The lid of a drone's centre frame keeps sun and dust off the electronics and lifts off for service.

Origin at the frame's centre, level with the arm tubes' axes; +y forward, in mm.
- It continues the lower shell's outline at the seam, z = 0.2. Corners (58, 141), (80, 154), (109, 137), (137.5, 108.5), with radii 12, 20, 60 and 30, are mirrored both ways; the sides bow out to x = 141.
- The lower shell's lip rises inside to z = 6, set in 2.5 from that outline.
- Round collars, 43 in diameter, pass through the seam on the four diagonals at z = 0.
- M4 brackets stand right, left and front, 138.6 out at z = 15.5. Their faces lean inward by 3 degrees going up.
- The tallest board reaches z = 43.5 in the middle.

Loads are wind and handling. Tooling may cost €2,000. 200 a year.

At 200 a year and €2,000 for tooling, an injection mould is out. The lid is vacuum-formed from white ASA, which stands sunlight, then trimmed and drilled in a jig.

The walls lean by 3 degrees, which matches the brackets and lets the shell leave its form. The wall is 1.6 mm, so the lower shell's lip has 0.9 mm of room inside it.

The crown stands 50 mm high in the middle. That leaves about 5 mm over the tallest board. It curves fore and aft with a 650 mm radius. Two higher shoulders flank the middle band, and the steps between them stiffen the thin top along its length. The upper edge is rounded to 11 mm, so the sheet isn't stretched thin at a sharp corner.

Four half-round notches in the rim fit over the collars. The three screw holes are 4.5 mm, square to the leaning wall.

The model, in CadQuery:

```python
"""Upper canopy."""

import math
import cadquery as cq


def sin(a): return math.sin(math.radians(a))


def cos(a): return math.cos(math.radians(a))


def tan(a): return math.tan(math.radians(a))


M4_FREE = 4.5
LEG_L = 394
LEG_SPLAY = 17.5
PAD_D = 40
SOCKET_BASE = 10
TEE_FLOOR = 11
PLATE_T = 2.5
PLATE_GAP = 40
LOWER_Z = PAD_D / 2 + (SOCKET_BASE + LEG_L + TEE_FLOOR) * cos(LEG_SPLAY)  # the lower plate's underside
DECK_Z = LOWER_Z + PLATE_T
ARM_Z = DECK_Z + PLATE_GAP / 2
UPPER_Z = DECK_Z + PLATE_GAP
CANOPY_HALF, CANOPY_WALL, CANOPY_DRAFT = 141, 1.6, 3
CANOPY_PLAN = [(58, CANOPY_HALF, 12), (80, 154, 20), (109, 137, 60), (137.5, 108.5, 30)]  # x, y, corner radius
CROWN_H, CROWN_R, CROWN_EDGE = 50, 600, 11
STEP_FOOT, STEP_TOP, SHOULDER_MID, SHOULDER_END = (58, 48), (71, 52), (110, 48), (155, 38)
SEAM = 0.2
COLLAR_NECK_D = 43
COLLAR_R = 175.5
NOTCH_DEEP = 12
BRACKET_SCREW_DROP = 4.5
LID_BRACKETS = (0, 90, 180)
ARM_WAYS = (45, 135, 225, 315)


def near(vertices, *points):
    """The vertices at these points, and at their mirror images across x = 0."""
    return [v for v in vertices if any(math.hypot(abs(v.X) - abs(x), v.Y - y) < 0.01 for x, y in points)]


def wall_inside(z):
    """How far the canopy's inner face lies from the centre at that height."""
    return CANOPY_HALF - CANOPY_WALL - (z - ARM_Z) * tan(CANOPY_DRAFT)


def canopy_plan(inset):
    """The outline at the seam, set in by so much."""
    right = [(x, y) for x, y, _ in CANOPY_PLAN]
    front = [(-x, -y) for x, y in right[::-1]] + [(x, -y) for x, y in right]
    back = [(-x, -y) for x, y in front]
    plan = (
        cq.Workplane("XY")
        .polyline(front)
        .threePointArc((CANOPY_HALF, 0), back[0])
        .polyline(back)
        .threePointArc((-CANOPY_HALF, 0), front[0])
        .close()
        .val()
    )
    for x, y, radius in CANOPY_PLAN:
        plan = plan.fillet2D(radius, near(plan.Vertices(), (x, y), (x, -y)))
    if inset:
        plan = plan.offset2D(-inset)[0]
    return cq.Sketch().face(plan)


def drafted(inset, low, high):
    return (
        cq.Workplane("XY", origin=(0, 0, low))
        .placeSketch(canopy_plan(inset + low * tan(CANOPY_DRAFT)))
        .extrude(high - low, taper=CANOPY_DRAFT)
    )


def lid_body(inset, low):
    """The lid as one solid: a crowned middle band between two higher shoulders."""
    foot, top, mid, end = [(-x, z) for x, z in (STEP_FOOT, STEP_TOP, SHOULDER_MID, SHOULDER_END)]
    section = (
        cq.Workplane("XY")
        .moveTo(end[0], -CROWN_H)
        .lineTo(SHOULDER_END[0], -CROWN_H)
        .lineTo(*SHOULDER_END)
        .threePointArc(SHOULDER_MID, STEP_TOP)
        .lineTo(*STEP_FOOT)
        .threePointArc((0, CROWN_H), foot)
        .lineTo(*top)
        .threePointArc(mid, end)
        .close()
        .val()
    )
    section = section.fillet2D(8, near(section.Vertices(), STEP_FOOT))
    section = section.fillet2D(20, near(section.Vertices(), STEP_TOP))
    crown = (
        cq.Workplane("XZ")
        .placeSketch(cq.Sketch().face(section))
        .revolve(40, (0, -CROWN_R, 0), (1, -CROWN_R, 0))
        .rotate((0, 0, -CROWN_R), (1, 0, -CROWN_R), -20)
        .translate((0, 0, -inset))
    )
    return (
        drafted(inset, low, CROWN_H + 10)
        .intersect(crown)
        .faces()
        .filter(lambda f: f.BoundingBox().zmin < low + 1)
        .edges()
        .filter(lambda e: e.BoundingBox().zmin > low + 1)
        .fillet(CROWN_EDGE - inset)
    )


def canopy_openings(body, z, ways):
    notch = cq.Workplane("YZ", origin=(COLLAR_R, 0, 0)).circle(COLLAR_NECK_D / 2).extrude(-NOTCH_DEEP)
    for a in ARM_WAYS:
        body = body.cut(notch.rotate((0, 0, 0), (0, 0, 1), a))
    # Where the screws meet the brackets, in the canopy's own coordinates
    bracket_face = cq.Plane(
        origin=(wall_inside(z) + BRACKET_SCREW_DROP * tan(CANOPY_DRAFT), 0, z - ARM_Z - BRACKET_SCREW_DROP),
        xDir=(0, 1, 0),
        normal=(cos(CANOPY_DRAFT), 0, sin(CANOPY_DRAFT)),
    )
    screw = cq.Workplane(bracket_face).circle(M4_FREE / 2).extrude(4, both=True)
    for a in ways:
        body = body.cut(screw.rotate((0, 0, 0), (0, 0, 1), a))
    return body


outside, inside = lid_body(0, SEAM), lid_body(CANOPY_WALL, -3)
canopy = canopy_openings(outside.cut(inside), UPPER_Z, LID_BRACKETS)

result = canopy
```
